Fire water at up to 17.5 bar and 2,400 l/min passes from a weld elbow (88.9 x 5.6 mm) into a fixed hollow axle, and this part joins the two. The axle's flange is 132 mm across, with a socket 80 mm wide and 14 mm deep and a 72 mm bore behind it; four M8 screws on a 112 mm circle pass through into the post behind it at 70, 145, 215 and 290°, counted from the side toward which the elbow bends. The same screws hold the axle, whose other end is sealed by an O-ring at 90 mm. The joint must locate metal to metal, seal with a 75 x 3 mm O-ring and come apart for service; it is always wet, and 25 are needed a year.

Metal-to-metal contact rules out a flat gasket between the faces, so an O-ring goes on a spigot, which also centres the joint. The part is turned in stainless 304, which welds to the elbow, and then drilled.

The spigot is 79.9 mm across and 13 mm long. It stops 1 mm short of the socket's floor, so the flange faces meet first. Its groove is 4 mm wide and 2.3 mm deep, which squeezes the 3 mm ring. With a 68 mm bore, 3.7 mm of wall is left under the groove. From there the bore widens as a cone to the elbow's 77.7 mm over the flange's 20 mm, so there is no step between elbow and spigot.

Pressure pushes the joint apart with 1.75 MPa × 5,027 mm² = 8.8 kN. The screws also hold the axle to the post, so they carry the thrust on its 90 mm seal: 1.75 MPa × 6,362 mm² = 11.1 kN in all. The pair at 70 and 290° stands 19 mm to one side of the axis and the other pair 46 mm to the other side, so the first pair takes 46/65 of it, or 3.9 kN per screw, and the second 1.6 kN per screw. An M8 screw of class 8.8 has a proof load of 21 kN. At the given angles the 13 mm screw heads pass beside the bent elbow, and a straight key reaches them.

The part in FreeCAD (millimetres):

```python
"""Swivel flange."""

import math
import FreeCAD as App
import Part
from FreeCAD import Vector

CLEAR = {3: 3.4, 4: 4.5, 6: 6.6, 8: 9, 10: 11, 12: 13.5, 16: 17.5}  # ISO 273 medium
STUB_FLANGE_D = 132
STUB_PCD = 112
STUB_ANGLES = (70, 145, 215, 290)
SWIVEL_T = 20
SPIGOT_D = 80
SPIGOT_DEEP = 13
SPIGOT_BORE = 68
SPIGOT_GROOVE = (2.3, 4, 5)
DN80 = 88.9
LOOP_WALL = 5.6
Z = Vector(0, 0, 1)


def polar(r, angle):
    return r * math.cos(math.radians(angle)), r * math.sin(math.radians(angle))


def turned(*profile):
    """A piece revolved about z from its (radius, z) corners."""
    points = [Vector(r, 0, z) for r, z in profile]
    face = Part.Face(Part.makePolygon(points + points[:1]))
    return face.revolve(Vector(0, 0, 0), Z, 360)


STUB_SCREWS = [polar(STUB_PCD / 2, a) for a in STUB_ANGLES]


def spigoted(t, inner, outer):
    """A flange that is screwed to a stub axle metal to metal, and seals by an O-ring on its spigot; inner and outer are its bore's radii."""
    r, rim, (deep, wide, land) = SPIGOT_D / 2 - 0.05, STUB_FLANGE_D / 2, SPIGOT_GROOVE
    floor = SPIGOT_D / 2 - deep
    body = turned(
        (inner, -SPIGOT_DEEP),
        (r - 0.6, -SPIGOT_DEEP),
        (r, 1 - SPIGOT_DEEP),
        (r, -land - wide),
        (floor, -land - wide),
        (floor, -land),
        (r, -land),
        (r, 0),
        (rim, 0),
        (rim, t - 1),
        (rim - 1, t),
        (outer, t),
        (inner, 0),
    )
    pins = [Part.makeCylinder(CLEAR[8] / 2, t, Vector(x, y, 0), Z) for x, y in STUB_SCREWS]
    return body.cut(pins)


def make_swivel_flange():
    return spigoted(SWIVEL_T, SPIGOT_BORE / 2, DN80 / 2 - LOOP_WALL)


result = make_swivel_flange()
Part.show(result)
```
